For service, the cover over a laser head's motors needs a removable back, which also closes the gap underneath. Datum: x from the carriage's middle, y back from the beam's centre line, z from the beam's top.

- It lies on a steel frame, 300 wide, whose rear face is at y = 338.5, from z = 62 to 429.
- The frame has four M5 nuts at x = ±132, z = 90 and 300.
- Underneath, it must close the opening from that frame forward to the carriage's plate, whose rear face is at y = 172, from z = 45 to 70. In the middle of that face stands a post, 140 wide, back to y = 178.4. Its three screw heads, 10 across, reach y = 184.4 at x = 0 and ±55, z = 57.5.
- The cover's side walls have their inner faces at x = ±148.5. They end at z = 60 behind y = 186, and reach down to z = 35 ahead of it. Leads run below, up to z = 40.
- A cable chain passes behind at y = 354, and nothing may touch it, screw heads included. The chain is fitted after this part.
- It rides on a carriage that accelerates at 0.7 g, so weight counts.
- Dust and sparks stay out. 120 a year.

Back and floor can be one sheet with one bend, so there is no joint where dust could enter at the lower corner. At its full width the floor runs forward to y = 188, 2 mm short of the step in the side walls, so the lid goes on straight from behind.

If the floor ended there, a slot 16 mm wide would stay open to the carriage's plate, and one of about 10 mm behind the post, where dust and sparks get in. So the floor runs on between the side walls, 293 wide, to y = 174, but only to y = 180.5 over the middle 144 mm, behind the post. There it has three notches 14 wide, at x = 0 and ±55, back to y = 186.5 for the screw heads. Gaps of about 2 mm remain, which would still let dust in. A strip of silicone sponge 5 mm thick, glued under the floor along this whole edge after coating and standing out 3 mm past it, closes the gaps, and the lid still goes on from behind. The strip is not drawn; it reaches down to z = 53.5, well above the leads.

I choose 1.5 mm aluminium 5052-H32. The lid weighs about 0.65 kg; in steel of that thickness it would be 1.9 kg. This alloy bends to an inner radius equal to its thickness without cracking.

The back is 300 mm wide and ends level with the frame's top. Its two upper corners are rounded by 3 mm. Four 5.5 mm holes match the nuts. The outer face is at y = 340, and with flat button heads 2.75 mm high about 11 mm remain to the cable chain. It is laser-cut, bent and powder-coated.

CAD program (CadQuery, mm):

```python
"""Housing lid. Back of the housing, folded under as its floor.

Here the beam's centre line is at y = 670 and its top at z = 1050; x is from the carriage's middle.
"""

import cadquery as cq

THIN = 1.52
CLEAR = {3: 3.4, 4: 4.5, 5: 5.5, 6: 6.6, 8: 9, 10: 11}
HOUSING_W = 300
HOUSING_TOP = 1479
HOUSING_HEMS = ((504, 900), (856, 1085), (1010, 1110))
RIB_W = 36
LID_SCREWS_Z, LID_GAP = (1140, 1350), 2
# Width and front edge of the floor between the side walls, and of its cutouts for the post and the post's screw heads
TONGUE_W, TONGUE_FRONT = 293, 844
POST_RECESS, HEAD_NOTCH, POST_SCREWS_X = (144, 850.5), (14, 856.5), (-55, 0, 55)


def about(width, middle=0):
    return (middle - width / 2, middle + width / 2)


def floor_piece(width, end, xs=(0,)):
    """Pieces of the floor's sheet, from the tongue's front edge to y = end."""
    return (
        cq.Workplane("XY", origin=(0, TONGUE_FRONT, hem - THIN))
        .pushPoints([(x, 0) for x in xs])
        .box(width, end - TONGUE_FRONT, THIN, centered=(True, False, False))
    )


_, (rise, _), (back, hem) = HOUSING_HEMS
lid = (
    cq.Workplane("YZ")
    .moveTo(rise + LID_GAP, hem - THIN)
    .lineTo(back - 2 * THIN, hem - THIN)
    .tangentArcPoint((2 * THIN, 2 * THIN))
    .lineTo(back, HOUSING_TOP)
    .lineTo(back - THIN, HOUSING_TOP)
    .lineTo(back - THIN, hem + THIN)
    .tangentArcPoint((-THIN, -THIN))
    .lineTo(rise + LID_GAP, hem)
    .close()
    .extrude(HOUSING_W / 2, both=True)
)
# The floor runs on to the carriage's plate; a sponge strip under its edge, not drawn, closes the last 2 mm
lid = (
    lid.union(floor_piece(TONGUE_W, rise + LID_GAP))
    .cut(floor_piece(*POST_RECESS))
    .cut(floor_piece(*HEAD_NOTCH, POST_SCREWS_X))
)
lid = lid.edges("|Y and >Z").fillet(2 * THIN)

lid_screws = [(x, z) for x in about(HOUSING_W - RIB_W) for z in LID_SCREWS_Z]
lid = lid.cut(
    cq.Workplane("XZ", origin=(0, back, 0))
    .pushPoints(lid_screws)
    .circle(CLEAR[5] / 2)
    .extrude(THIN)
)

result = lid
```
